In a robot joint the output flange and this part together hold three planet gears, and this part also carries the rear output bearing. z = 0 is the flange's rear face, rearward positive.

1. Planet pins: 5 mm diameter, 14.4 mm radius, ending at z = 14.5 with a 0.5 mm chamfer. 1.74 kN each at the peak, half of it here.
2. Planets: 19.9 mm outside, 10 mm wide, plus two 0.5 mm washers and 0.2 mm play.
3. Rear bearing: 40 mm bore, 7 mm wide, from z = 13.2. It sees 1.4 kN sideways.
4. The front bearing, also 40 mm bore, ends at z = 0, and its inner ring must be held there.
5. M3 screws come through the flange on a 32 mm circle, midway between the pins, to z = 5.3.
6. A sun gear, 11.3 mm outside, turns on the axis between the planets from z = 0.5 and runs back through this part to its 15 mm shaft hub, which starts at z = 15. Ring-gear teeth lie at 46.6 mm diameter; a wall stands at z = 20.5.
7. Low mass. 1,500 a year.

Half the pin force, 870 N, presses on a hole 5 mm wide over 2.5 mm of full contact, between the hole's chamfer and the pin's: 70 MPa. That suits 7075 aluminium, which keeps the mass down.

Three posts, 11.2 mm long, pass between the planets to a plate 3.3 mm thick. The posts' front faces, 42 mm across, overlap the front bearing's inner ring and hold it. Behind the plate a tube with a 2.5 mm wall forms the 40 mm seat for the rear bearing; its 35 mm hollow clears the shaft hub and saves weight.

The bearing's 1.4 kN acts 16.7 mm from the flange, a moment of 23.4 N m. With three screws on a 16 mm radius, the worst one gains 2 x 23.4 / (3 x 0.016) = 975 N, which an M3 can carry.

The blank is turned and the 24 mm windows are milled. Pin holes are reamed with the flange screwed on, since three pressed pins allow no pitch error.

The model, in build123d:

```python
"""Output cage."""

import math
from build123d import *

PIN_GRIP = 0.03  # a ground pin in a hole from an undersize reamer, which runs through both plates of its carrier
SEAT_GRIP = 0.01  # k5 or N6, on the one ring of each bearing that is pressed
LEAD = 0.3  # lead-in chamfer
BREAK = 0.2  # broken edge
THREADS = {2: (0.4, 2.4), 2.5: (0.45, 2.9), 3: (0.5, 3.4), 4: (0.7, 4.5)}  # ISO metric: pitch, clearance hole
B6808 = (40, 52, 7)
DOWEL_D, DOWEL_L, DOWEL_PROUD = 5, 28, 3.5
FLANGE_PROUD = 1
CAP_L = 6.5
RING2_L = 14
Z_FLANGE = DOWEL_PROUD
Z_CAP = Z_FLANGE + FLANGE_PROUD
Z_RING2 = Z_CAP + CAP_L
Z_HOUSING = Z_RING2 + RING2_L
MODULE2 = 0.6
SUN2 = 16
PLANET2 = 32
FACE2 = 10
PLANETS = 3
ORBIT2 = MODULE2 * (SUN2 + PLANET2) / 2
WASHER_T = 0.5
END_PLAY = 0.2
CAP_LIP = 2
FLANGE_T = FLANGE_PROUD + CAP_LIP + B6808[2]
FLANGE_PCD = 32
CAGE2_SCREW = 3
CAGE2_D, CAGE2_POST_BORE, CAGE2_WINDOW_D, CAGE2_BORE = 42, 24, 24, 19
CAGE2_POST_L = FACE2 + 2 * WASHER_T + END_PLAY
CAGE2_PLATE_END = DOWEL_L - DOWEL_PROUD - FLANGE_T
CAGE2_HOLLOW_D, CAGE2_THREAD_L = 35, 6.5
Z_CAGE2 = Z_FLANGE + FLANGE_T
RING2_SPIGOT_L = 1.5
Z_BEARING_CAGE = Z_HOUSING + RING2_SPIGOT_L + BREAK
DOWN = (Align.CENTER, Align.CENTER, Align.MAX)


def polar(radius, angle):
    return radius * math.cos(math.radians(angle)), radius * math.sin(math.radians(angle))


def bolt_circle(diameter, count, start=0):
    return [polar(diameter / 2, start + 360 * k / count) for k in range(count)]


def from_front(points, z):
    """Places for holes that are drilled rearward, toward +z."""
    return Locations(*[Location((x, y, z), (180, 0, 0)) for x, y in points])


def hole(d, depth, mouth=0):
    Cylinder(d / 2, depth, align=DOWN, mode=Mode.SUBTRACT)
    if mouth:
        Cone(d / 2, d / 2 + mouth, mouth, align=DOWN, mode=Mode.SUBTRACT)


def tap_drill(size):
    return round(size - THREADS[size][0], 2)


def drilled_depth(size, length):
    return round(length + 2 * THREADS[size][0], 1)


def tapped(size, length):
    hole(tap_drill(size), drilled_depth(size, length))
    hole(size, length, BREAK)


def lathe_section(outside, inside):
    """Half section of a turned piece. Both lists run from front to rear, in corners (diameter, z, chamfer, radius)."""
    corners = outside + inside[::-1]
    with BuildSketch(Plane.XZ) as section:
        with BuildLine():
            Polyline(*[(c[0] / 2, c[1]) for c in corners], close=True)
        make_face()
        for d, z, *edge in corners:
            if any(edge):
                corner = section.vertices().sort_by_distance((d / 2, z, 0))[0]
                chamfer(corner, edge[0]) if edge[0] else fillet(corner, edge[1])
    return section.sketch


def cage_windows(orbit, window_d):
    with BuildSketch() as windows:
        with PolarLocations(orbit, PLANETS):
            Circle(window_d / 2)
    return windows.sketch


DOWEL_HOLES = bolt_circle(2 * ORBIT2, PLANETS)
CAGE2_HOLES = bolt_circle(FLANGE_PCD, PLANETS, 180 / PLANETS)
CAGE2_SHOULDER = Z_BEARING_CAGE - Z_CAGE2
CAGE2_L = CAGE2_SHOULDER + B6808[2]
CAGE2_PROFILE = (
    [(CAGE2_D, 0, BREAK), (CAGE2_D, CAGE2_SHOULDER, BREAK), (B6808[0] + SEAT_GRIP, CAGE2_SHOULDER), (B6808[0] + SEAT_GRIP, CAGE2_L, LEAD)],
    [(CAGE2_POST_BORE, 0), (CAGE2_POST_BORE, CAGE2_POST_L), (CAGE2_BORE, CAGE2_POST_L, LEAD), (CAGE2_BORE, CAGE2_PLATE_END, LEAD),
     (CAGE2_HOLLOW_D, CAGE2_PLATE_END), (CAGE2_HOLLOW_D, CAGE2_L, BREAK)],
)

with BuildPart() as cage:
    revolve(lathe_section(*CAGE2_PROFILE), Axis.Z)
    extrude(cage_windows(ORBIT2, CAGE2_WINDOW_D), CAGE2_POST_L, mode=Mode.SUBTRACT)
    with from_front(DOWEL_HOLES, CAGE2_POST_L):
        hole(DOWEL_D - PIN_GRIP, CAGE2_PLATE_END - CAGE2_POST_L, LEAD)
    with from_front(CAGE2_HOLES, 0):
        tapped(CAGE2_SCREW, CAGE2_THREAD_L)

result = cage.part
```
